A lift screw passes down through a robot's roof. Its thrust bearings sit in a housing on top of the roof, and this part goes underneath. It has two jobs: to give the bearing housing's long screws something to pull on, and to catch grease that works down from the bearings before it reaches the cartons.
- Roof underside: flat, with a 26 mm hole for the 20 mm screw.
- Four M5 screws come down at ±16.5 about the axis and stand 9.8 out of the roof.
- The carriage's weight presses the bearing housing down on the roof. If one corner of the carriage is driven onto an obstacle at the lift's peak force, up to 7 kN pulls upward on these four screws.
- At the top of the lift the moving nut's screw heads stop 59 below the roof.
- The screw turns at 600 rpm and must not be touched.
- 80 a year.

One block can be both nut and grease cup. It is milled from 6061 bar, 44 × 44 × 40, which leaves 19 mm to the nut's screw heads at the top of the lift.

Four M5 threads, 12 deep, take the 9.8 mm of screw. An upward pull of 7 kN is 1,750 N on each, which aluminium threads of that length hold.

From the top a 36 mm bore goes 34 deep and leaves a floor of 6. The floor's hole is 22, so the screw runs with 1 mm all round, and a ledge 7 wide catches the grease. It holds stiff grease, not oil.

The bore could not be much wider: 2.8 mm of wall is left to the threads. All cuts except the outside are made from one face, so the block is clamped once for them.

The model, in CadQuery:

```python
"""Upper housing. Takes the screws of the thrust housing above the roof, and catches its grease.
z = 0 is the block's lower face; its top, z = 40, lies against the roof's underside."""

import cadquery as cq

BOTH = (-1, 1)
PITCH = {3: 0.5, 4: 0.7, 5: 0.8, 6: 1, 8: 1.25, 10: 1.5, 12: 1.75}
TAP_DRILL = {3: 2.5, 4: 3.3, 5: 4.2, 6: 5, 8: 6.8, 10: 8.5}
LEAD_IN = 0.5
LIFT_D = 20
HOUSING = 44
HOUSING_H = 40
HOUSING_HOLE = 16.5
HOUSING_FLOOR = 6


def square(u):
    return [(a * u, b * u) for a in BOTH for b in BOTH]


def blind_taps(body, m, points, depth):
    """Threads at the major diameter, drilled three pitches deeper."""
    return (
        body.faces(">Z").workplane(origin=(0, 0, 0))
        .pushPoints(points).hole(m, depth)
        .faces(">Z").workplane(origin=(0, 0, 0))
        .pushPoints(points).hole(TAP_DRILL[m], depth + 3 * PITCH[m])
    )


HOUSING_SCREWS = square(HOUSING_HOLE)

housing = (
    cq.Workplane("XY")
    .box(HOUSING, HOUSING, HOUSING_H, centered=(True, True, False))
    .faces(">Z").workplane(origin=(0, 0, 0))
    .hole(36, HOUSING_H - HOUSING_FLOOR)
    .faces(">Z").edges("%CIRCLE").chamfer(LEAD_IN)
    .faces(">Z").workplane(origin=(0, 0, 0))
    .hole(LIFT_D + 2)
)
housing = blind_taps(housing, 5, HOUSING_SCREWS, 12)

result = housing
```
